A camera looks down into a gel cabinet from above its roof. This part holds the camera's arm up from the cabinet's front plate, inside a plastic tower. Positions are (x from the centreline, z above the bench); depths are from the plate's front face.

- Front plate: ends at z 741; 4.5 mm screw holes at (±68, 672) and (±68, 702), reached from behind.
- Camera arm, spot-welded on: its flat face lies 18.8 mm forward, x −16 to 21, from z 883 up.
- Load: 9 N, 135 mm behind the plate. The camera must not visibly tilt.
- Tower, inside: 60 deep, half width 64 at z 660; 40 and 30 at z 945.
- Close the tower's shoulders, open behind above the plate. Their outline curves from (197, 653) through (137, 759) to (48, 886), with a 3 mm wall, and has fixing blocks at (±115, 775).
- Edges are handled in assembly.
- 1,500 yearly.

Stiffness decides this part. The load hangs 135 + 19 = 154 mm behind the arm's face, so the mast sees 9 x 154 = 1,390 N mm. A flat strip of 1.21 mm steel, free for 142 mm between plate and arm, would lean by about 4°. Bent into a channel, the same sheet has over 200 times the stiffness and leans by about 0.02°.

So it is a hat section, laser cut and bent. The web stands 20 mm forward, which puts its inner face at the arm's 18.8 mm. It tapers from 116 mm wide at z 660 to 56 mm at z 945, to follow the tower.

The flanges spread into wings up to 95 mm wide. They lie on the front plate, then run on above it and close the shoulders, ending 1 mm inside the cover's wall. At the top, though, they stop at z 876, 7 mm short of it, and leave a gap of about 7 x 15 mm on each side. Before the part is made, the wings must be lengthened from 216 to 225 mm, so that the cover's outline trims them there too; the model below still has 216 mm. Two 4 mm holes in them meet the cover's blocks. Four 5.4 mm holes take pressed-in nuts, so the screws go in from behind. Long edges are broken by 0.3 mm before powder coating.

CAD program (build123d, mm):

```python
"""Mast. A tapered hat section: its wings lie on the front plate, and close and hold the shell's shoulders."""

from build123d import *

CUT = Mode.SUBTRACT
AFT = (0, 1, 0)
LEFT = (-1, 0, 0)
WALL = 3
SHUT = 2  # gap round door and drawer
DOOR_HIGH = 650
ARCH = DOOR_HIGH + SHUT
SHOULDER = ((197, ARCH + 1), (137, 759), (48, 886))
T = 1.21
BEND = 2 * T
BREAK = 0.3  # brushed off the edges of panels that a hand meets and that are too large to tumble
SHORT_EDGE = 20  # shorter edges, at the bends' ends, are brushed too but drawn square
MAST, MAST_Y, WING = ((58, 660), (28, 945)), -20, (95, 216)


def hand(points, side):
    return [(side * p[0], *p[1:]) for p in points]


def both(half):
    return half + hand(half, -1)[::-1]


def outline(points, grow=0):
    """A face through corners (x, y, radius); a point without a radius is the middle of an arc."""
    if sum(p[0] * q[1] - p[1] * q[0] for p, q in zip(points, points[1:] + points[:1])) < 0:
        points = points[:1] + points[:0:-1]
    ring = points + points[:1]
    wire = Wire([Edge.make_line(p[:2], q[:2]) if len(q) == 3 else Edge.make_three_point_arc(p[:2], q, ring[k + 2][:2])
                 for k, (p, q) in enumerate(zip(ring, ring[1:])) if len(p) == 3])
    face = Face(wire.offset_2d(grow, Kind.INTERSECTION) if grow else wire)
    for x, y, r in (p for p in points if len(p) == 3 and p[2]):
        face = face.fillet_2d(r + grow, [face.vertices().sort_by_distance((x, y, 0))[0]])
    return face


def slab(points, z0, z1, plane=Plane.XY, grow=0):
    return Solid.extrude(plane.offset(z0) * outline(points, grow), plane.z_dir * (z1 - z0))


def holes(places, d, long=16):
    return [p * Solid.make_cylinder(d / 2, long, Plane.XY.offset(-long / 2)) for p in places]


def strip(path, z0, z1, plane, t=T):
    """Sheet bent along a path, with the metal on its left, from z0 to z1 across."""
    ways = [(Vector(q) - Vector(p)).normalized() for p, q in zip(path, path[1:])]
    near, far = [], []
    for p, a, b in zip(path, ways[:1] + ways, ways + ways[-1:]):
        turn, out = a.cross(b).Z, Vector(p) + Vector(0, 0, 1).cross(a + b) * t / (1 + a.dot(b))
        near.append((*p, 0 if a is b else 2 * t if turn > 0 else t))
        far.append((out.X, out.Y, 0 if a is b else t if turn > 0 else 2 * t))
    return slab(near + far[::-1], z0, z1, plane)


def pan(corners, walls, plane):
    """A floor within corners, anticlockwise, with a wall (high, lip turned in) bent up from each side that has one."""
    ways = [(Vector(q) - Vector(p)).normalized() for p, q in zip(corners, corners[1:] + corners[:1])]
    inward = [Vector(0, 0, 1).cross(w) for w in ways]
    inner = [Vector(p) + (inward[k - 1] + inward[k]) * BEND / (1 + ways[k - 1].dot(ways[k])) for k, p in enumerate(corners)]
    out = [slab([(p.X, p.Y, 0) for p in inner], 0, T)]
    reliefs = [0.6 * bool(walls[k - 1] and wall) for k, wall in enumerate(walls)] * 2
    for k, (p, q, wall) in enumerate(zip(inner, inner[1:] + inner[:1], walls)):
        if wall:
            path = [(BEND - wall[1], wall[0])] * bool(wall[1]) + [(BEND, wall[0]), (BEND, 0), (-1, 0)]
            out.append(strip([(-u, v) for u, v in path], reliefs[k], (q - p).length - reliefs[k + 1], Plane(p, x_dir=inward[k], z_dir=ways[k])))
    return plane * out[0].fuse(*out[1:])


SHOULDERS = both([(*SHOULDER[0], 10), SHOULDER[1], (*SHOULDER[2], 14)])


def sheet(parts, *cuts):
    """One blank: its panels and flanges, less the openings and holes."""
    with BuildPart() as part:
        add(parts)
        for cut in cuts:
            add(cut, mode=CUT)
    return part.part


def broken(blank, edge, t=T):
    """A blank with its cut edges broken on both sides; an edge of 0 leaves it as it is cut."""
    rim = [e for face in blank.faces() if any(abs(e.length - t) < 0.001 for e in face.edges()) for e in face.edges()]
    return blank.chamfer(edge, None, [e for e in rim if rim.count(e) == 1 and e.length > SHORT_EDGE]) if edge else blank


def clear(*names, d=4.5):
    return holes([p for name in names for p in PLACES[name]], d, 14)


def seats(host):
    """The holes of what is pressed into a piece."""
    return [hole for name, (where, d) in PRESSED_IN.items() if where == host for hole in holes(PLACES[name], d, 8)]


P = PLACES = {name: [Pos()] for name in ("Plinth", "Socket panel", "Deck", "Front plate", "Right wall", "Left wall", "Roof", "Back plate", "Slider guide", "Mast", "Camera arm",
                                         "Camera channel", "Door plate", "Tray", "Drawer plate", "Cover", "Reflector", "UV glass", "Glass frame", "Glass pad", "Glass joint",
                                         "Sill rail", "Jamb plate", "Stay", "Stay bracket", "Front bead", "Rear bead", "Floor bead")}
PRESSED_IN = {  # the piece that each is pressed into, and its hole
    "Foot nut": ("Plinth", 8.7), "Plinth nut": ("Plinth", 5.4), "Earth stud": ("Plinth", 4), "Board standoff": ("Socket panel", 4.2), "Inlet nut": ("Socket panel", 4.2),
    "Shelf nut": ("Socket panel", 5.4), "Shelf mount": ("Socket panel", 5.4), "Panel stud": ("Socket panel", 4), "Clip standoff": ("Deck", 7.1), "Deck stud": ("Deck", 4),
    "Front nut": ("Front plate", 5.4), "Wall nut": ("Wall", 5.4), "Switch standoff": ("Right wall", 4.2), "Wall mount": ("Right wall", 5.4), "Roof nut": ("Roof", 5.4),
    "Back nut": ("Back plate", 5.4), "Back mount": ("Back plate", 5.4), "Mast nut": ("Mast", 5.4), "Knob nut": ("Camera arm", 8.7), "Guide stud": ("Camera arm", 6),
    "Door nut": ("Door plate", 4.2), "Stay stud": ("Stay", 4), "Drawer nut": ("Drawer plate", 4.2),
    "Tray nut": ("Tray", 5.4), "Cut-out nut": ("Tray", 4.2), "Tray mount": ("Tray", 5.4), "Reflector standoff": ("Tray", 7.1), "Tray stud": ("Tray", 4)}
edge = BREAK

(w0, z0), (w1, z1) = MAST
side, root = (-MAST_Y - BEND, 0), Plane((w0, 0, z0), x_dir=AFT, z_dir=(w1 - w0, 0, z1 - z0))
with BuildPart() as wing:
    add(strip([(-2 * BEND, 0), (-T, 0), (-T, -WING[0])], 0, WING[1], root))
    add(slab(SHOULDERS, 0, -MAST_Y, Plane.XZ, -WALL - 1), mode=Mode.INTERSECT)
    mirror(about=Plane.YZ)
channel = pan([(-w0, z0), (w0, z0), (w1, z1), (-w1, z1)], [None, side, None, side], Plane((0, MAST_Y, 0), x_dir=LEFT, z_dir=AFT))

# PLACES as listed lacks "Mast nut", at (±68, 672) and (±68, 702), and "Tower screw", at (±115, 775):
# add both at y = 0, with their axes along y, before running this
result = sheet([broken(blank, edge) for blank in (channel, *wing.solids())], seats("Mast"), clear("Tower screw", d=4))
```
